Two round recesses in a camera gimbal's arm hold motor screws and loose cable loops, and need covers against rain. The same cover should fit both.

Each recess has a 30 mm bore in a round housing of 33 mm outside. Both housings are part of one aluminium die casting, which is painted; the bores are left as cast. The shallower one is 3 mm deep. M2 screw heads stand 1.6 mm above its floor, on a 19 mm circle. Cables up to 1.1 mm thick cross the floor and leave through a 5 mm wide notch in the wall; nothing may pinch them, as they twist whenever the camera turns. Service staff must be able to take the cover off and put it back. It carries no load, only wind and the odd knock. 20,000 a year.

A flat disc with a short locating ring is enough. It is moulded in PC-ABS and bedded in soft silicone, which seals its rim and still peels off for service. The cable notch stays open, so the cap sheds rain, but some spray can still enter there. The silicone also avoids screws, for which the recess has no room.

The disc is 33 mm across, flush with the housing, and 1.1 mm thick, with a bevelled edge. The ring under it centres the cap. It is 29.7 mm outside, which leaves 0.15 mm all round in the 30 mm bore. A closer ring of 29.92 mm would leave only 0.04 mm. That is too little: a coat of paint is about 0.05 mm thick, so the ring could jam. At 29.7 mm, the paint leaves 0.1 mm all round for the scatter of casting and moulding.

The ring's depth matters too. It passes over the cable notch, and in a recess of 3 mm a depth of 1.2 mm leaves 1.8 mm for cables of 1.1 mm. The ring is about 0.9 mm thick and stays outside the screw heads. It tapers slightly toward its end, for the tool and for easy entry. The cap is round, so it fits in any position.

The part in FreeCAD (millimetres):

```python
"""Pan cap."""

import FreeCAD as App
import Part
from FreeCAD import Vector


def turned(profile):
    """A body of revolution from its section, as (radius, height)."""
    points = [Vector(r, 0, z) for r, z in profile]
    section = Part.Face(Part.makePolygon(points + [points[0]]))
    return section.revolve(Vector(0, 0, 0), Vector(0, 0, 1), 360)


CUP_R = 16.5
r = CUP_R
bore = CUP_R - 1.5  # as cast and painted, so the ring has 0.15 of room all round

cap = turned([(0, 1.1), (r - 0.7, 1.1), (r, 0.5), (r, 0), (bore - 0.15, 0), (bore - 0.21, -1.2), (bore - 1.05, -1.2), (bore - 1.1, 0), (0, 0)])

result = cap
Part.show(result)
```
